Upper seat for the spring that presses a robot's drive wheel onto the floor.

- Below: a coil spring, 38 mm outside, 3.5 mm wire, closed ends. It gives 233 N at rest and about 310 N with the wheel fully up.
- The spring's lower end tilts by 3.1° each way as the suspension moves; the upper end must stay centred.
- Above: an M10 bolt on the spring's axis presses down and sets the preload. Its tip must not wander off.
- The bracket holding that bolt is 20 mm above the spring's end.
- Dust and splashes from the wheel.
- Two per robot, 400 a year.

This is a small round part loaded along its axis, so it is turned from free-cutting steel bar and zinc plated against splashes.

The flange is 40 mm across, so the 38 mm spring rests on it fully. A 29 mm spigot reaches 8 mm into the coil. The coil's bore is 31 mm, so there is 1 mm all round: enough to let the spring tilt, too little for it to slide off. A 1 mm chamfer leads the spigot in.

On top, a recess 10.5 mm wide and 4 deep catches the bolt's tip, so the cup stays centred without being fastened. The flange is 10 mm thick, which with the solid spigot leaves 14 mm of steel under the recess, and 10 mm of free height below the bracket for setting the bolt.

The part in build123d (millimetres):

```python
"""Spring cup."""

from build123d import *

SPRING_D = 38
SPRING_WIRE = 3.5
SEAT_D = 40
CUP_T = 10
SPIGOT_H = 8


def holes(plane, spots, d, depth=13):
    with Locations(plane), Locations(*spots):
        Hole(d / 2, depth)


def turned(profile):
    """Adds the solid of a half section [(r, z), ...] about z."""
    revolve(Face(Wire.make_polygon([(r, 0, z) for r, z in profile])), Axis.Z)


def level(z):
    return Plane.XY.offset(z)


SPIGOT_R = SPRING_D / 2 - SPRING_WIRE - 1

r = SEAT_D / 2
with BuildPart() as cup:
    turned([(0, -SPIGOT_H), (SPIGOT_R - 1, -SPIGOT_H), (SPIGOT_R, 1 - SPIGOT_H), (SPIGOT_R, 0), (r, 0), (r, CUP_T - 1), (r - 1, CUP_T), (0, CUP_T)])
    holes(level(CUP_T), [(0, 0)], 10.5, 4)  # the preload bolt's tip

result = cup.part
```
